Heights here start at the top of a remote's circuit board. The key you are to design presses a small switch in the middle: its plunger stands 2.5 high, moves 0.2 and clicks at about 2 N. There is no other guide than the direction key round it.

That direction key has a bore of 14.9, its top is at 6.4, and the skirt round its bore ends at 3.95. When it is tipped, the skirt sinks by up to 0.15, and this must not press the centre key. Four more plungers, also 2.5 high, begin 9.6 from the axis.

The key must not fall out of the front, should be found by touch, and may be pressed with 20 N. One per handset, 200,000 a year.

The key floats on its switch and is trapped by a flange under the direction key. The flange is 16.5 across, so it can't pass the bore of 14.9 and stays 1.35 clear of the outer plungers. Its top is at 3.65, 0.3 under the skirt, so a tipped direction key, which sinks 0.15, doesn't touch it.

The key itself is 14.5 across, 0.2 clear all round, and flush with its neighbour at 6.4. A ring groove, 5 across and 0.15 deep, marks it for the thumb.

It is moulded in ABS as a hollow cap, with a top of 1.3 and a skirt of about 1.1, so that it cools evenly. A stem of 1.8 in the middle rests on the plunger; at 20 N it sees 20/2.5 = 8 MPa. All of it draws along the axis.

The model, in build123d:

```python
"""Centre key. z = 0 is the remote's back; the top of the circuit board lies at HANDSET_TOP."""

from build123d import *

WALL = 1.5
REMOTE_T = 15.5
KEY_D = 14.5
KEY_TOP = 16
RING_LIFT, RING_SINK = 0.45, 0.3  # at a full stroke the ring's far flange rises 0.28, and its skirt sinks 0.15 towards the centre key
RING_FLANGE = REMOTE_T - WALL - RING_LIFT
KEY_FLANGE = RING_FLANGE - RING_SINK
HANDSET_TOP = 9.6
TACT_H = 2.5


def rod(x, y, z0, z1, d):
    return Solid.make_cylinder(d / 2, abs(z1 - z0), Plane((x, y, min(z0, z1))))


r, flange = KEY_D / 2, KEY_FLANGE
with BuildPart() as key:
    with BuildSketch(Plane.XZ) as section:
        Polygon((0, KEY_TOP), (0, HANDSET_TOP + TACT_H), (0.9, HANDSET_TOP + TACT_H), (0.95, KEY_TOP - 1.3), (r - 1.15, KEY_TOP - 1.3), (r - 1.1, flange - 1),
                (r + 1, flange - 1), (r + 1, flange), (r, flange), (r, KEY_TOP), align=None)
        fillet(section.vertices().group_by(Axis.Y)[-1].sort_by(Axis.X)[-1], 0.6)
    revolve(axis=Axis.Z)
    add(rod(0, 0, KEY_TOP - 0.15, KEY_TOP, 5).cut(rod(0, 0, KEY_TOP - 1, KEY_TOP, 4.1)), mode=Mode.SUBTRACT)

result = key.part
```
